A firefighting robot's two travel motors lie across its hull, each driving a wheel by chain. Design the mount that ties a motor to the floor; each motor is held at both ends.
- Motor: 60 mm pilot at the front face and another at the tail; four M8 threads on a 90 mm circle in the front face only.
- The motor's axis is 59 above the floor.
- The hull's side wall is 48 in front of the motor face. Keep 6 clear of it for a weld.
- The chain runs 25.5 in front of the face and reaches 48 below the axis.
- Peak load: 6 kN of chain pull and 246 N m of reaction torque.
- The motor must slide 6 along the hull to tension the chain, and be fixed from below the floor. A jack screw in a lug on the floor pushes the front bracket's edge away from the driven wheel.
- 160 a year.

One part should serve both ends, so I make an L from 8 mm S235, laser cut and bent once, 110 wide. The upright has a 60.03 bore that takes the chain's pull on the motor's pilot, and four countersunk M8 holes that resist the torque. At the tail those four simply stay empty.

Countersunk heads keep the face flat beside the chain. They sink about 4.5 into the plate and leave 3.5 under them, which is why I don't go thinner.

The foot turns forward under the chain. Its top is 51 below the axis, so the chain passes 3 above it, and it ends 42 from the face, short of the weld. Three M8 threads, 38 apart, go right through the foot. Screws come up from under the floor, where slots can give the 6 mm of travel, and no nut has to be held inside the hull. Along the slots they hold by friction alone, about 3 x 15 kN x 0.15 = 6.8 kN, which is too close to the chain's 6, so the jack screw must stay tight against the front bracket. The pilot bore is finished by machining after bending, because a laser edge won't hold 60.03. The four motor holes and the foot's three threads are drilled then too, not laser cut: the lower motor holes end less than 5 from the bend and the threads less than 9, and bending would pull them out of shape.

The model, in CadQuery:

```python
"""Motor bracket. The motor's axis is z, its face at the origin. A second one carries the motor's tail on the same bore."""

import cadquery as cq

CLEAR = {3: 3.4, 4: 4.5, 5: 5.5, 6: 6.6, 8: 9, 10: 11, 12: 13}
AXLE_Z = 175
HULL_X = 170
WALL = 10
FLOOR_Z = 83
FLOOR_T = 6
INSIDE_X = HULL_X - WALL
BILGE_Z = FLOOR_Z + FLOOR_T
WELD_LAND = 6  # kept free above and below the floor for the 4 mm fillets of its seams
MOTOR_AT = (-146.2, -27)
MOTOR_FACE_X = 112
MOTOR_PILOT = 60
MOTOR_PCD = 90
MOTOR_SEAT = MOTOR_PILOT + 0.03
BRACKET_T = 8
BRACKET_R = 10
BRACKET_W = 110
FLOOR_WASHER = (8.4, 24, 2)  # it covers its slot wherever the motor stands
BRACKET_SCREWS = [(MOTOR_AT[0] + u, INSIDE_X - WELD_LAND - FLOOR_WASHER[1] / 2) for u in (-38, 0, 38)]

foot = BILGE_Z - AXLE_Z - MOTOR_AT[1] + BRACKET_T / 2
outside, inside = foot - BRACKET_T / 2, foot + BRACKET_T / 2
top = INSIDE_X - WELD_LAND - MOTOR_FACE_X
bend_y, bend_z = inside + BRACKET_R, BRACKET_T + BRACKET_R

# the bent strip
part = (
    cq.Workplane("YZ")
    .moveTo(53, 0)
    .lineTo(bend_y, 0)
    .tangentArcPoint((outside, bend_z), relative=False)
    .lineTo(outside, top)
    .lineTo(inside, top)
    .lineTo(inside, bend_z)
    .tangentArcPoint((bend_y, BRACKET_T), relative=False)
    .lineTo(53, BRACKET_T)
    .close()
    .extrude(BRACKET_W / 2, both=True)
)

# the motor's seat, and its ISO 10642 screws
part = (
    part.copyWorkplane(cq.Workplane("XY", origin=(0, 0, BRACKET_T)))
    .hole(MOTOR_SEAT, BRACKET_T)
    .copyWorkplane(cq.Workplane("XY", origin=(0, 0, BRACKET_T)))
    .polarArray(MOTOR_PCD / 2, 45, 360, 4)
    .cskHole(CLEAR[8], 2 * 1.12 * 8, 90, BRACKET_T)
)

# the tapped holes in the foot
part = (
    part.copyWorkplane(cq.Workplane("XZ", origin=(0, outside, 0)))
    .pushPoints([(u - MOTOR_AT[0], x - MOTOR_FACE_X) for u, x in BRACKET_SCREWS])
    .hole(8, BRACKET_T)
)

result = part
```
